A stack of plates in a resin case splits the arc when a circuit breaker opens. This part is the rearmost plate, and the arc's root must climb onto it from a copper horn behind the case. Measure down from the case's rim and back from the plate's middle plane, in mm.

- Case: 64 wide inside at the rim, with 0.5° draft. A groove in each side wall, 2 wide, 68.8 across the pair, ends 18 down. A lid closes the rim.
- The next plate stands 4.8 in front.
- Horn: its top edge is 24 wide, 46 down and 8.8 back.
- The case's rear wall has a gap there, 32 wide, with room to 7 back. The gap starts 19 down; above it the wall is solid, 2.8 back.

It sees a fault arc for a moment, from a 55 kA supply, and otherwise hangs in dry indoor air. The plate must drop in from above without fasteners. One per pole makes 60,000 a year.

Steel attracts the arc and stands its heat for the short time it burns. At 60,000 a year the piece is stamped and bent in one die from 1.5 mm sheet, then nickel plated against rust.

It hangs by two ears, 68 mm across and 18 high. They stand on the floors of the grooves and end level with the rim, so the lid holds the plate down. Between the ears its top edge lies 4 mm lower, which leaves the gas a way out.

The main plate is 62 wide and ends 34 mm below the rim. From there the arc would have to jump some 14 mm to the horn. A toe, bent back at 45° and 9 mm long, cuts that to about 3.5. Its tip comes 6.7 mm behind the plate's middle, just inside the 7 available.

The toe is 24 wide, like the horn's top, so the arc can cross anywhere along that edge. It passes the 32 mm gap with almost 4 to spare on each side. But it reaches further back than the solid wall above the gap, so the plate can't drop straight in. It goes in before the other plates: lower it 8 mm forward of its place until the ears are just above the rim, push it back so that the toe enters the gap, and let it drop the last 18 mm into the grooves. The plate also has a 5 mm hole near its top.

The model, in OpenSCAD:

```openscad
// Rear runner. The case's rim is at z = 256; y runs back from the plate's middle plane.

$fn = 96;

CHUTE_Z = [197, 256];
CHUTE_ROOM = 32;
SPLITTER_T = 1.5;
SPLITTER_Z = [200, 252];
SPLITTER_EAR = [34, 18];
RUNNER_Z = 218;
REAR_TOE = [24, 9];
eps = 0.01;

function polar(centre, radius, angle) = centre + radius * [cos(angle), sin(angle)];

function unit(v) = v / norm(v);

// The arc that rounds corner p between its neighbours a and b.
function rounded(a, p, b, radius) =
    let (
        u = unit(a - p),
        v = unit(b - p),
        half = acos(u * v) / 2,
        centre = p + unit(u + v) * radius / sin(half),
        start = p + u * radius / tan(half) - centre,
        from = atan2(start.y, start.x),
        sweep = sign(cross(v, u)) * (180 - 2 * half),
        steps = ceil($fn * abs(sweep) / 360)
    )
    [for (i = [0 : steps]) polar(centre, radius, from + sweep * i / steps)];

// A polygon through [u, v] or, with a rounded corner, [u, v, radius].
module profile(corners) {
    n = len(corners);
    points = [for (c = corners) [c.x, c.y]];
    polygon([
        for (i = [0 : n - 1])
            each len(corners[i]) == 3
                ? rounded(points[(i + n - 1) % n], points[i], points[(i + 1) % n], corners[i][2])
                : [points[i]]
    ]);
}

// Extrudes a side view from x0 to x1.
module across(x0, x1) {
    translate([x0, 0, 0])
        rotate([90, 0, 90])
            linear_extrude(x1 - x0)
                children();
}

// The outline of a plate that hangs by two ears.
module chute_plate(bottom) {
    ear = SPLITTER_EAR[0];
    ear_high = SPLITTER_EAR[1];
    top = CHUTE_Z[1];
    edge = CHUTE_ROOM - 1;
    right = [
        [edge, bottom, 1],
        [edge, top - ear_high, 0.4],
        [ear, top - ear_high, 0.8],
        [ear, top, 0.8],
        [edge - 1, top, 0.8],
        [edge - 5, SPLITTER_Z[1], 2]
    ];
    left = [for (i = [len(right) - 1 : -1 : 0]) [-right[i].x, right[i].y, right[i][2]]];
    profile(concat(right, left));
}

// An end plate of the stack; the arc's root climbs onto its toe.
module runner(wide, long) {
    t = SPLITTER_T;
    root = RUNNER_Z + 4;
    knee = [-t / 2, RUNNER_Z];
    tip = polar(knee, long, -45);

    rotate([90, 0, 0])
        linear_extrude(t, center = true)
            difference() {
                chute_plate(root);
                translate([0, SPLITTER_Z[1] - 8])
                    circle(d = 5);
            }

    across(-wide / 2, wide / 2)
        profile([
            [-t / 2, root + eps],
            [knee.x, knee.y, 2 * t],
            tip,
            polar(tip, t, 45),
            [t / 2, RUNNER_Z + t * tan(22.5), t],
            [t / 2, root + eps]
        ]);
}

runner(REAR_TOE[0], REAR_TOE[1]);
```
